- Joins the two walls of a robot's left thigh along its rear edge, and holds the rubber buffer that stops the folding knee.
- Datum: hip axis; x ahead, y outboard, z up. Knee at z = −400.
- Walls: faces at y = 3 (cover) and y = 52 (web). Rear edge: 170 mm radius about (−180, −303).
- Holes (x, z): long M4 screw from the cover into the web at (−25, −221). Cover: M4 at (−5, −314), 5 mm dowel at (−9, −339). Web: M4 thread at (12, −309), 5 mm dowel at (17, −319).
- Buffer: 26 × 14 mm back, centred at (−12, 22, −350), facing down and back, 55° below level. Load 10 kN.
- Keep clear: knee rod, y 24 to 36, ahead of x = 7, and its 31 mm eye at (14, −357). Folded, an ankle crank sweeps a 54 mm arc about (−58, −335): 27 mm wide beyond y = 43.5, its bolt 18 mm wide beyond 35.5.
- 20 a year.

The buffer's 10 kN has to reach both walls, but a knee rod and an ankle crank pass just where a straight block would stand. So the lower end is a thick block on the cover side, and from it a foot reaches over the rod to the web, ahead of the crank's sweep. The foot's inboard face is at y = 37.5, 1.5 mm clear of the rod.

A 5 mm dowel at each wall takes the thrust. The buffer stands nearer the cover, so the dowel there has the larger share, 10 × 30/49 = 6.1 kN. That is 6.1 kN/19.6 mm² = 311 MPa of shear, before the screws' friction helps. The bearing pressure in its hole, about 190 MPa, is why I choose 7075.

Above the block the spacer is only a 4 mm wall along the thigh's rear curve, with a 31 × 36 mm window. It swells to a 10 mm post round the long M4 screw.

It is milled from flat bar, from the cover side and then the web side, with a third set-up for the window. Inside corners have 7.5 mm radii where wall and block meet.

CAD program (build123d, mm):

```python
"""Left rear thigh spacer."""

import math
from functools import cache
from types import SimpleNamespace as Sizes
from build123d import *

THIGH = 400
LEG_Y = 30  # shin's middle plane, outboard of the yaw axis
RANGE = {"hip roll": (-45, 45), "hip yaw": (-45, 45), "hip pitch": (-120, 57), "knee": (0, 135), "ankle pitch": (-29, 29), "ankle roll": (-20, 20),
         "shoulder pitch": (-150, 150), "shoulder roll": (-10, 120), "shoulder yaw": (-90, 90), "elbow": (-130, 0)}
PITCH = {2: 0.4, 2.5: 0.45, 3: 0.5, 4: 0.7, 5: 0.8, 6: 1, 8: 1.25}
CLEARANCE = {2: 2.2, 2.5: 2.7, 3: 3.4, 4: 4.5, 5: 5.5, 6: 6.6, 8: 9}
CAP_HEAD = {2: 3.8, 2.5: 4.5, 3: 5.5, 4: 7, 5: 8.5, 6: 10, 8: 13}  # ISO 4762
DOWEL_SLIP = 0.03  # the play of dowels that lie far apart, and back up a screwed face
RECESS = 2  # a link sits this deep over a drive's output flange
BALL_BEARINGS = {"688": (8, 16, 5), "6901": (12, 24, 6), "6004": (20, 42, 12), "3004": (20, 42, 16)}
BOARD_T = 1.6
PAD_T = 0.4
WASHER_T = 0.3
COVER_SCREW = (2, 20)
MAGNET_T = 2
GEAR_GAP = 0.3
ROTOR_SHIM_T = 0.6
XT60 = Sizes(socket="Power socket", plug="Straight plug", body=(8.4, 15.6, 18), entry=7.5, grip=16, lying=True, pins=((3.6, 2.7), (-3.6, 2.7)))


def drive_sizes(**given):
    """Stacks a drive from its output bearing back to its cover."""
    d = Sizes(**given)
    d.front, d.rear = given.get("front", d.name), given.get("rear", d)
    d.side_plug = d.connector is XT60
    d.ratio = math.prod(1 + d.ring_teeth / sun for sun, _, _ in d.stages)
    d.gain = d.ratio * 0.975 ** len(d.stages)
    d.out = d.plate + 1 + RECESS
    d.face = d.joint - d.ring_flange
    d.gear_front = d.bearing_front - d.bearing[2]
    d.carrier_rear = d.gear_front - d.web - 0.5
    d.gear_rear = d.gear_front - 1 - sum(face + d.web + GEAR_GAP for _, _, face in d.stages)
    d.bulkhead = d.gear_rear - d.bulkhead_t
    d.stack_front = d.bulkhead - 1 - d.winding
    d.stack_rear = d.stack_front - d.stack
    d.winding_rear = d.stack_rear - d.winding
    d.cover_front = d.stack_rear + 5
    d.board_top = d.winding_rear - d.board_room
    d.floor = d.board_top - BOARD_T - (WASHER_T if d.side_plug else PAD_T)
    d.back = d.floor - d.floor_t
    d.cover_rim = d.cover_front + 2 * COVER_SCREW[0] - COVER_SCREW[1]
    d.cover_pcd = (d.rear_od + d.stator) / 2
    d.bell_rear = d.stack_rear - 3
    d.bell_web = d.bell_rear + 4
    d.sleeve_rear = d.bell_web + ROTOR_SHIM_T
    d.shaft, d.shaft_bearing_od, d.shaft_bearing_t = BALL_BEARINGS[d.shaft_bearing]
    d.sleeve = d.shaft_bearing_od + 4
    d.sleeve_flange = min(d.bulkhead_t, 3)
    d.ring_bore = d.module * d.ring_teeth
    d.hub_front = d.gear_front + d.hub
    d.carrier_seat = d.carrier_rear + 0.5 + d.carrier[3]
    d.magnet_rear = d.board_top + 2.4
    d.ring_magnet_rear = d.board_top + 2.8
    d.stem = d.out - 1 - d.magnet_rear - MAGNET_T
    return d


LARGE_FRAME = dict(od=124, rear_od=124, plate=10, pilot=105, nose=10, joint=-12, ring_flange=2.5, flange=78, seal=(88, 4), small=2.5,
                   bearing=(70, 100, 13), bearing_pitch=84.2, bearing_front=5.5, bulkhead_t=3.5, module=0.75, ring_teeth=120, web=2, hub=5, hollow=42, lightening=7.8,
                   stator=115, winding=5.5, gap_d=87, rotor_bore=72, rim=2.8, slots=24, poles=28, shaft_bearing="6901",
                   mount=(8, 4, 115, 30), pin=(5, 28), ring_dowel=(5, 16), output=(8, 6, 60, 13.5), dowel=(1, 6, 12), carrier=(4, 6, 56, 16), carrier_dowel=(6, 12), carrier_fit=DOWEL_SLIP, nose_screw=16,
                   board=108, phases=(-50, -45.5, 18), phase_pin=(3.5, 5), board_room=9, floor_t=3.2, connector=XT60)
LARGE = drive_sizes(name="Large", **LARGE_FRAME, stages=((18, 3, 7), (40, 5, 10)), core=22, stack=25, torque=4.3, peak=12, rpm=3600)
X, Y, Z = Vector(1, 0, 0), Vector(0, 1, 0), Vector(0, 0, 1)
CUT = Mode.SUBTRACT
BELOW = (Align.CENTER, Align.CENTER, Align.MAX)


def at(point, out=Z, toward=None):
    """A place whose z axis points out of the work."""
    out = Vector(out)
    return Plane(tuple(point), x_dir=toward if toward is not None else (Z if abs(out.X) > 0.9 else X), z_dir=out).location


def polar(r, angle):
    return r * math.cos(math.radians(angle)), r * math.sin(math.radians(angle))


def belt(*circles):
    """The outline round circles (x, y, r), taken anticlockwise and joined by tangents; a negative r is a hollow."""
    ends = []
    for (x0, y0, r0), (x1, y1, r1) in zip(circles, circles[1:] + circles[:1]):
        out = math.atan2(y1 - y0, x1 - x0) - math.acos((r0 - r1) / math.hypot(x1 - x0, y1 - y0))
        normal = Vector(math.cos(out), math.sin(out))
        ends.append((Vector(x0, y0) + normal * r0, Vector(x1, y1) + normal * r1, Vector(-normal.Y, normal.X)))
    edges = []
    for (a, b, way), (c, _, _) in zip(ends, ends[1:] + ends[:1]):
        if (b - a).length > 1e-6:
            edges.append(Edge.make_line(a, b))
        if (c - b).length > 1e-6:
            edges.append(Edge.make_tangent_arc(b, way, c))
    return Face(Wire(edges))


def rounded(*corners, r=0.0):
    """A polygon with round corners; a corner may give its own radius as a third number."""
    if sum(a[0] * b[1] - a[1] * b[0] for a, b in zip(corners, corners[1:] + corners[:1])) < 0:
        corners = corners[::-1]
    circles = []
    for before, here, after in zip(corners[-1:] + corners[:-1], corners, corners[1:] + corners[:1]):
        p, radius = Vector(*here[:2]), here[2] if len(here) > 2 else r
        a, b = (Vector(*before[:2]) - p).normalized(), (Vector(*after[:2]) - p).normalized()
        centre = p + (a + b) * (radius / a.cross(b).length) if radius else p
        circles.append((centre.X, centre.Y, math.copysign(radius, b.cross(a).Z)))
    return belt(*circles)


def pad(u0, u1, v0, v1, r=0.0):
    return rounded((u0, v0), (u1, v0), (u1, v1), (u0, v1), r=r)


def disc(r, u=0.0, v=0.0):
    return Face(Wire.make_circle(r, Plane((u, v, 0))))


def arc_slot(u, v, r, width, start, end):
    """A slot with round ends along an arc about (u, v)."""
    outer, inner = ([Vector(u, v) + Vector(*polar(r + side * width / 2, a)) for a in (start, (start + end) / 2, end)] for side in (1, -1))
    return Face(Wire([Edge.make_three_point_arc(*outer), Edge.make_tangent_arc(outer[2], polar(1, end + 90), inner[2]),
                      Edge.make_three_point_arc(*inner[::-1]), Edge.make_tangent_arc(inner[0], polar(1, start - 90), outer[0])]))


def across(face, y0, y1, mode=Mode.ADD):
    """Extrudes a side view (x, z)."""
    extrude(Plane.XZ.offset(-y0) * face, y1 - y0, dir=Y, mode=mode)


def lengthwise(face, x0, x1, mode=Mode.ADD):
    """Extrudes a front view (y, z)."""
    extrude(Plane.YZ.offset(x0) * face, x1 - x0, dir=X, mode=mode)


def bored(places, d, depth):
    with Locations(*places):
        Cylinder(d / 2, depth, align=BELOW, mode=CUT)


def tapped(places, m, depth):
    """A blind thread, drilled two pitches deeper."""
    bored(places, m, depth)
    bored(places, m - PITCH[m], depth + 2 * PITCH[m])


def reamed(places, d, depth):
    """A blind reamed hole, drilled a little deeper."""
    bored(places, d, depth)
    bored(places, round(d - 0.2, 1) if d < 13 else round(4 * d - 1) / 4, depth + 0.8)


def counterbored(seats, m, grip, sunk=0.0):
    """Clearance holes under the heads' seats, and counterbores over them."""
    bored(seats, CLEARANCE[m], grip)
    if sunk:
        bored([seat * Pos(0, 0, sunk) for seat in seats], CAP_HEAD[m] + 0.6, sunk)


PITCH_FACE = 41  # mounting face of the pitch drive, outboard of the yaw axis
HANGER_OUTER = PITCH_FACE + LARGE.plate
LINK_DOWEL, DOWEL_DEPTH = (5, 12), 6.5


def dowel_holes(places, pressed):
    """Blind holes for dowels at a joint face: pressed into the piece that the places point out of, and slipped into the one that they point into."""
    reamed([p if pressed else p * Rot(180, 0, 0) for p in places], LINK_DOWEL[0] + (-0.02 if pressed else 0.02), DOWEL_DEPTH)


WEB_Y = (HANGER_OUTER + 1, HANGER_OUTER + 1 + LARGE.plate)
COVER_Y = (-3, 3)
HEAD_R = 75
HOLLOW_BACK, ROUND_FRONT = (-180, -303, -170), (-128, -258, 200)  # centres and radii of the thigh's two long curves
REAR_WALL, FRONT_WALL = (28, -3.5), (-19, 0)  # where the cover's screws stand along these curves, in degrees
POST_R = 5
WALL_T = 4
THIGH_FRONT = ROUND_FRONT[0] + ROUND_FRONT[2]
SPACER_BORE = 5.2
COVER_SCREWS = [(-40, -100), (-54, -159), *((x + u, z + v) for (x, z, r), angles in ((HOLLOW_BACK, REAR_WALL), (ROUND_FRONT, FRONT_WALL)) for u, v in (polar(abs(r - POST_R - 0.1), a) for a in angles)),
                (THIGH_FRONT - POST_R - 0.1, -170)]
COVER_DOWELS = [(x + u, z + v) for (x, z, r), a in ((HOLLOW_BACK, -12), (ROUND_FRONT, -11.5)) for u, v in [polar(abs(r - POST_R - 0.1), a)]]  # into the two spacers
SHORT_COVER_SCREW = COVER_SCREWS[3]  # it ends in the rear spacer; the others go through to the web
ANKLE_DRIVES = {"upper": (-87, 1), "lower": (-165, -1)}  # height in the shin, and the side that the crank is on
ANKLE_LEVER = 54
HEAD_WAY, CRANK_WAY = (9, 35.5), (13.5, 43.5, 67)
SHIN_HALF, SHIN_NECK = 21, (-44, -47, -24)  # the hollow behind the knee
BUFFER_HALF, BUFFER_T, BUFFER_LENGTH = 7, 6, 26
KNEE_OVERRUN = 3  # degrees by which the knee folds further as the buffer gives
FOLDED_SHIN = Pos(0, LEG_Y, -THIGH) * Rot(0, RANGE["knee"][1], 0)
KNEE_BUFFER = FOLDED_SHIN * Pos(SHIN_NECK[0], BUFFER_LENGTH / 2 - SHIN_HALF, SHIN_NECK[1]) * Rot(0, -10, 0) * at((-SHIN_NECK[2] - BUFFER_T, 0, 0), X)
FOOT_Y, SPACER_SCREW, SPACER_DOWEL = 37.5, at((12, 44, -309), -Y), (17, -319)  # the rear spacer's foot passes over the knee rod, and stands on the web ahead of the crank's way


def on_side(points, y, out):
    return [at((x, y, z), out) for x, z in points]


def crank_way(half):
    """It leaves crank and rod end clear with the buffer squeezed."""
    x, _, z = (FOLDED_SHIN * Rot(0, KNEE_OVERRUN, 0) * Pos(0, 0, ANKLE_DRIVES["upper"][0])).position
    return arc_slot(x, z, ANKLE_LEVER, 2 * half, -13, 75)


THIGH_GAP = WEB_Y[0] - COVER_Y[1]
SPACER_RIM, SPACER_WINDOWS = 9, {"front": (-244, -184), "rear": (-274, -238)}


def spacer_wall(strip, *swellings):
    """The side view of a wall between thigh and inner cover, blended into what swells from it."""
    wall = (strip + swellings).faces()[0]
    inside = [v for v in wall.vertices() if abs(v.X - THIGH_FRONT + WALL_T) < 0.001 or any(abs(math.hypot(v.X - x, v.Y - z) - abs(r - WALL_T)) < 0.001 for x, z, r in (HOLLOW_BACK, ROUND_FRONT))]
    return wall.fillet_2d(7.5, [v for v in inside if any(face.distance_to(v) < 0.06 for face in swellings)])


@cache
def make_left_rear_thigh_spacer():
    # Its lower end carries the knee's buffer, and bridges from cover to web between the ways of the ankle crank and of the knee rod
    (x, z, r), root, back = HOLLOW_BACK, (-10, -279), (-7, -305)
    heel = sorted(tuple((KNEE_BUFFER * Pos(s * BUFFER_HALF, 0, 0)).position)[::2] for s in (-1, 1))
    block = rounded(root, back, (-11, -336), *heel, (6, -336, 25), (6, -295, 10))
    foot = rounded(root, back, (-3, -325), (24, -325, 6), (24, -313, 10))
    strip, post, head = arc_slot(x, z, WALL_T / 2 - r, WALL_T, -13.5, REAR_WALL[0]), disc(POST_R, *COVER_SCREWS[2]), crank_way(HEAD_WAY[0])
    wall = spacer_wall(strip, post, block)
    with BuildPart() as spacer:
        across(wall.fillet_2d(7.5, [wall.vertices().sort_by_distance(heel[0])[1]]), COVER_Y[1], HEAD_WAY[1])
        across(spacer_wall(strip - head, post, foot - head), HEAD_WAY[1], WEB_Y[0])
        across(foot - block, HEAD_WAY[1], FOOT_Y, CUT)
        across(crank_way(CRANK_WAY[0]), CRANK_WAY[1], WEB_Y[0], CUT)
        lengthwise(pad(COVER_Y[1] + SPACER_RIM, WEB_Y[0] - SPACER_RIM, *SPACER_WINDOWS["rear"], 8), -HEAD_R, HEAD_R, CUT)
        bored(on_side(COVER_SCREWS[2:3], WEB_Y[0], Y), SPACER_BORE, THIGH_GAP)
        bored(on_side([(-2, -303)], COVER_Y[1], -Y), 10, HEAD_WAY[1] - COVER_Y[1] - 6)
        tapped(on_side([SHORT_COVER_SCREW], COVER_Y[1], -Y), 4, 9.5)
        counterbored([SPACER_SCREW], 4, WEB_Y[0] - SPACER_SCREW.position.Y, SPACER_SCREW.position.Y - FOOT_Y)
        dowel_holes([*on_side([SPACER_DOWEL], WEB_Y[0], Y), *on_side(COVER_DOWELS[:1], COVER_Y[1], -Y)], True)
    return spacer.part


result = make_left_rear_thigh_spacer()
```
